This is the upper shell of a small camera quadcopter. It covers the electronics and the arm hinges. Datum: floor at z 0, nose toward -y, middle plane at x 0; millimetres.

- It meets the frame along a side line through (y, z) -116, 109.7; -108, 110.6; -85, 111.8; -72, 112.9; -60, 113.4; -43, 113.4; -35, 92.3; 12.5, 96.4; 16, 102; then level to the tail at y 68.
- 2 mm thread-forming screws come from below. They clamp it on seats at (±27.5, -84), z 108.5, and (±26.2, 21.6), z 103.2.
- The rear hinge lugs reach out to x ±39 between y 26 and 51, with pin heads up to z 103.
- The bridge over the front hinges reaches out to x ±40.5 between y -79 and -59, up to z 113; its ribs reach z 115 within x ±18. The front arms swing under the shell's shoulders and fold back along its flanks, with their ridges up to z 113.
- A warm power board lies at z 106, from y -17 to 53. An aerial at y -42 reaches z 113.4.
- A 3 mm light guide shows at (0, -110.5).
- Propellers of 92 mm radius turn about (±120, -105, 114) and (±110, 106, 105), rising 4° inward; they must pass over it.
- Outdoor use, dry. 50,000 a year.

The shell must be light, let radio through and carry visible surfaces, so I mould it in PC-ABS with walls of about 1.2 mm.

The back is nearly level between two creases at x ±21 and slopes away outside them. That leaves height for the aerial in the middle and drops the shoulders under the blade tips. Two ears grow from the flanks to cover the hinge lugs.

Four bosses, 4 mm across at their ends, stand on the given seats. Their screws enter from below, so the roof has no screw holes.

The power board's air enters through three slots in each flank and leaves through seven slots, about 1.8 mm wide, in the sloping tail. The tail slots are cut upright, so they draw with the mould; the flank slots need a slide on each side. The light guide gets a 3.1 mm hole.

Two places are shaped to keep sink marks off the visible skin. The shoulders end at y -42.3, in a 1.2 mm wall behind their hollow; if they tapered off along the flanks, they would form solid eaves over 4 mm thick. The rear bosses' screw holes run on to z 116, well past the screws' tips; if they stopped at z 112.2, they would leave over 4 mm of solid boss, 4.3 mm across, under the roof.

CAD program (build123d, mm):

```python
"""Top cover."""

import math
from functools import cache
from build123d import *

CUT, KEEP = Mode.SUBTRACT, Mode.INTERSECT
WALL = 1.2
DRAFT = 0.6
CORNER = 0.6  # radius of inside corners between moulded walls
SMALL, LARGE = 1.7, 2.0  # thread-forming screws
PILOT = {SMALL: 1.35, LARGE: 1.6}
BOSS = {SMALL: 3.6, LARGE: 4.0}
CREASE_X, ROOF_T = 21, 1.3
ROOF = [  # y, height of the crease, crown between the creases, slope of the shoulder
    (-124, 108.3, 0.1, 4), (-104, 114.4, 0.6, 9), (-84, 118.1, 1.0, 13), (-64, 120.2, 1.2, 14), (-44, 121.5, 1.2, 17), (-24, 122.2, 1.2, 27),
    (-4, 122.2, 1.2, 31), (16, 121.3, 1.1, 29), (36, 119.6, 0.9, 24), (56, 117.2, 0.7, 21), (76, 114.0, 0.6, 21)]
NOSE_RIM = [(20.5, -116, 4), (31, -108, 12), (38, -97.3, 20), (41.2, -85, 30), (42, -69, 0)]
RIM_Z = 112
EAVE_Z = 114.1
SHOULDER = NOSE_RIM[:-1] + [(42, -71, 30), (42, -48, 3), (28, -17.5, 0)]
SHOULDER_END = -42.3  # cuts the shoulders off one wall behind their hollow
FLANK_X = 31
FLANK_Z = 93
BACK = [(FLANK_X, -58, 0), (FLANK_X, 46, 4), (27.3, 56, 4), (27.3, 68.5, 3)]
TAIL_SLOPE = [(48, 118.5), (68.5, 104.6)]
OUTLET_PITCH, OUTLET_SLOTS, OUTLET_WIDTH, OUTLET_Y = 5, 7, 2, (54, 64)  # lets the power board's warm air out at the tail
DECK_Z = 102
WAIST_END = 16
SEAM = [(-125, 108.7), (-108, 110.6), (-85, 111.8), (-72, 112.9), (-60, 113.4), (-43, 113.4), (-35, 92.3), (12.5, 96.4), (WAIST_END, DECK_Z), (80, DECK_Z)]
CROSS_SEAM_Y, SEAM_WIDTH, SEAM_DEPTH = -29, 0.6, 0.2
VENT_Y, VENT_PITCH, VENT_WIDTH, VENT_Z, VENT_LEAN = -21, 6.8, 1.7, [(96.7, 106), (98.5, 106.5), (99, 107)], 13
EAR = [(26, 9, 0), (42.6, 32.6, 6), (43, 42, 4), (35, 48.6, 4), (26, 52, 0)]
EAR_CROWN = [(26, 26, 0), (30.2, 31, 2), (30.3, 38.5, 1.5), (29, 41.5, 1.5), (26, 42.5, 0)]
EAR_RIM_Z, EAR_TOP_Z = 105.4, 115
BEACON_Y = -110.5
BEACON_D = 3
COVER_WELLS = [(27.5, -84, 108.5), (26.2, 21.6, DECK_Z)]  # x, y, top


def tan(degrees):
    return math.tan(math.radians(degrees))


def pairs(spots):
    """Each spot and its twin on the right side."""
    return [(side * x, *rest) for x, *rest in spots for side in (1, -1)]


def closed(half):
    """The whole outline, from its left half."""
    return half + [(-x, *rest) for x, *rest in reversed(half)]


def oblong(x0, x1, y0, y1, radius=0):
    return [(x1, y0, radius), (x1, y1, radius), (x0, y1, radius), (x0, y0, radius)]


def outline(corners, z=0, inset=0):
    """A level wire anticlockwise through corners (x, y, radius), moved inward by inset."""
    points, turns = [Vector(c[0], c[1], z) for c in corners], []
    for k, corner in enumerate(corners):
        into, out = (points[k] - points[k - 1]).normalized(), (points[(k + 1) % len(points)] - points[k]).normalized()
        bend = math.atan2(into.cross(out).Z, into.dot(out))
        inward = Vector(0, 0, 1).cross(into + out).normalized()
        tip = points[k] + inward * (inset / math.cos(bend / 2))
        radius = max(corner[2] - math.copysign(1, bend) * inset, 0.3) if len(corner) > 2 and corner[2] else 0
        reach = radius * abs(math.tan(bend / 2))
        turns.append((tip - into * reach, tip + inward * math.copysign(radius / math.cos(bend / 2) - radius, bend), tip + out * reach))
    edges = []
    for turn, following in zip(turns, turns[1:] + turns[:1]):
        if (turn[2] - turn[0]).length > 1e-6:
            edges.append(Edge.make_three_point_arc(*turn))
        edges.append(Edge.make_line(turn[2], following[0]))
    return Wire(edges)


def ruled(*wires):
    """A solid through outlines of like corners, with flat sides wherever they can be flat."""
    faces = [Face(wires[0]), Face(wires[-1])]
    for lower, upper in zip(wires, wires[1:]):
        for a, b in zip(lower.edges(), upper.edges()):
            flat = a.geom_type == b.geom_type == GeomType.LINE and (a % 0).cross(b % 0).length < 1e-9
            faces.append(Face(Wire.make_polygon([a @ 0, a @ 1, b @ 1, b @ 0])) if flat else Face.make_surface_from_curves(a, b))
    return Solid(Shell(faces))


def drafted(corners, root, tip, inset=0, draft=DRAFT):
    """An upright prism, of full size at height root and narrowing toward height tip."""
    if not draft:
        return Solid.extrude(Face(outline(corners, root, inset)), (0, 0, tip - root))
    return ruled(outline(corners, root, inset), outline(corners, tip, inset + abs(tip - root) * tan(draft)))


def across(corners, x0=-70, x1=70, inset=0):
    """A side view (y, z, radius) drawn across from x0 to x1."""
    return Solid.extrude(Plane.YZ.offset(x0) * Face(outline(corners, 0, inset)), (x1 - x0, 0, 0))


def block(x0, x1, y0, y1, z0, z1):
    return Pos(min(x0, x1), min(y0, y1), min(z0, z1)) * Solid.make_box(abs(x1 - x0), abs(y1 - y0), abs(z1 - z0))


def pins(spots, d, tip, root, draft=DRAFT):
    """Upright round bosses or core pins: d across at height tip, growing toward height root."""
    length, way = abs(tip - root), math.copysign(1, root - tip)
    places = [Plane((spot[0], spot[1], tip), x_dir=(1, 0, 0), z_dir=(0, 0, way)) for spot in spots]
    return [Solid.make_cone(d / 2, d / 2 + length * tan(draft), length, at) if draft else Solid.make_cylinder(d / 2, length, at) for at in places]


def holes(spots, d, z0, z1):
    return pins(spots, d, z0, z1, 0)


def pilots(spots, screw, mouth, floor):
    """Cored holes for thread-forming screws."""
    return pins(spots, PILOT[screw] - abs(mouth - floor) * tan(DRAFT), floor, mouth)


def twins(*solids):
    """The solids and their mirror images on the right side."""
    return [*solids, *(solid.mirror(Plane.YZ) for solid in solids)]


@cache
def roof(drop=0):
    """All that lies under the crowned back and its two sloping shoulders."""
    reach, bottom, sections = 52, 85, []
    for y, crease, crown, slope in ROOF:
        z, low = crease - drop, crease - drop - (reach - CREASE_X) * tan(slope)
        sides = [(-CREASE_X, y, z), (-reach, y, low), (-reach, y, bottom), (reach, y, bottom), (reach, y, low), (CREASE_X, y, z)]
        sections.append(Wire([Edge.make_three_point_arc(sides[-1], (0, y, z + crown), sides[0]), *map(Edge.make_line, sides, sides[1:])]))
    return Solid.make_loft(sections)


def roof_z(x, y):
    return max(corner.Z for corner in (roof() & block(x - 0.01, x + 0.01, y - 0.01, y + 0.01, 90, 130)).vertices())


def under_seam(lift=0, seam=SEAM):
    """All that lies below the seam between top cover and frame."""
    return across([(seam[0][0], 40), (seam[-1][0], 40)] + [(y, z + lift) for y, z in reversed(seam)])


NOSE_SEAM = SEAM[:6] + [(SEAM[5][0] + 1.5, EAVE_Z), (0, EAVE_Z)]


def tail_slope(inset=0):
    (y0, z0), (y1, z1) = TAIL_SLOPE
    return across([(2 * y0 - y1, 2 * z0 - z1), (2 * y1 - y0, 2 * z1 - z0), (2 * y1 - y0, 2 * z0 - z1)], inset=-inset)


def ear(inset=0):
    """The fairing over a rear hinge."""
    lean, shift = (EAR_RIM_Z - DECK_Z) * tan(2), inset * 0.55
    ends = lambda corners: [(x - 2 * inset if r == 0 else x, y, r) for x, y, r in corners]
    return ruled(outline(ends(EAR), DECK_Z - inset, inset), outline(ends(EAR), EAR_RIM_Z - shift, inset + lean), outline(ends(EAR_CROWN), EAR_TOP_Z - 1.4 * inset, inset * 0.4))


def cover_room(wall):
    """The hollow of the top cover behind its cross rib."""
    with BuildPart() as room:
        add(drafted(closed(BACK), FLANK_Z - 3, 126, wall + 0.15))
        add(roof(ROOF_T), mode=KEEP)
        add(tail_slope(wall), mode=CUT)
        sides = [face for face in room.faces() if abs(face.normal_at().Z) < 0.05]
        fillet([edge for face in sides for edge in face.edges() if edge.bounding_box().min.Z > DECK_Z], CORNER)
        add(twins(ear(wall)))
    return room.part


def nose_room():
    """The hollow of the top cover before its cross rib, and under its shoulders as far back as y -43.5."""
    with BuildPart() as room:
        add(drafted(closed(SHOULDER), RIM_Z - 5, 126, WALL))
        add([drafted(closed(BACK), 126, FLANK_Z, 0.1), block(-50, 50, SEAM[5][0] - 0.5, 0, 90, 130)], mode=CUT)
        add(roof(ROOF_T), mode=KEEP)
        fillet([edge for edge in room.edges() if edge.bounding_box().min.Z > EAVE_Z and edge.bounding_box().min.Y > BACK[0][1] - 1 and abs(edge.center().X) < FLANK_X + 0.5], CORNER)
    return room.part


def vents(x0=FLANK_X - 2.5, x1=FLANK_X + 2):
    slots = []
    for k, (z0, z1) in enumerate(VENT_Z):
        y, lean = VENT_Y + k * VENT_PITCH, (z1 - z0) * tan(VENT_LEAN)
        slots.append(across([(y - VENT_WIDTH / 2, z0), (y + VENT_WIDTH / 2, z0), (y + lean + VENT_WIDTH / 2, z1), (y + lean - VENT_WIDTH / 2, z1)], x0, x1))
    return twins(*slots)


def outlet_slots():
    middles = [(k - OUTLET_SLOTS // 2) * OUTLET_PITCH for k in range(OUTLET_SLOTS)]
    return [drafted(oblong(x - OUTLET_WIDTH / 2, x + OUTLET_WIDTH / 2, *OUTLET_Y, 0.8), TAIL_SLOPE[0][1], TAIL_SLOPE[1][1]) for x in middles]


back, shoulder = drafted(closed(BACK), FLANK_Z - 2, 126), drafted(closed(SHOULDER), RIM_Z - 4, 126, -0.05)
with BuildPart() as cover:
    add(shoulder.cut(under_seam(seam=NOSE_SEAM), drafted(oblong(-50, 50, SHOULDER_END, 0), RIM_Z, 130, draft=-DRAFT)))
    add(back.cut(under_seam()))
    add(roof(), mode=KEEP)
    add(tail_slope(), mode=CUT)
    add(twins(ear()))
    add(cover_room(WALL), mode=CUT)
    add(nose_room(), mode=CUT)
    for x, y, top in COVER_WELLS:  # screw bosses
        foot = top + WALL * (top == DECK_Z)
        add([pin & roof(WALL / 2) for pin in pins(pairs([(x, y)]), BOSS[LARGE], foot, 125)])
        add(pilots(pairs([(x, y)]), LARGE, foot, roof_z(x + 1, y) - 1.2), mode=CUT)  # up to the roof, which a solid end would sink
    add(vents() + outlet_slots(), mode=CUT)
    add(block(-CREASE_X + 0.5, CREASE_X - 0.5, CROSS_SEAM_Y, CROSS_SEAM_Y + SEAM_WIDTH, 115, 130).cut(roof(SEAM_DEPTH)), mode=CUT)
    add(holes([(0, BEACON_Y)], BEACON_D + 0.1, 105, 120), mode=CUT)

result = cover.part
```
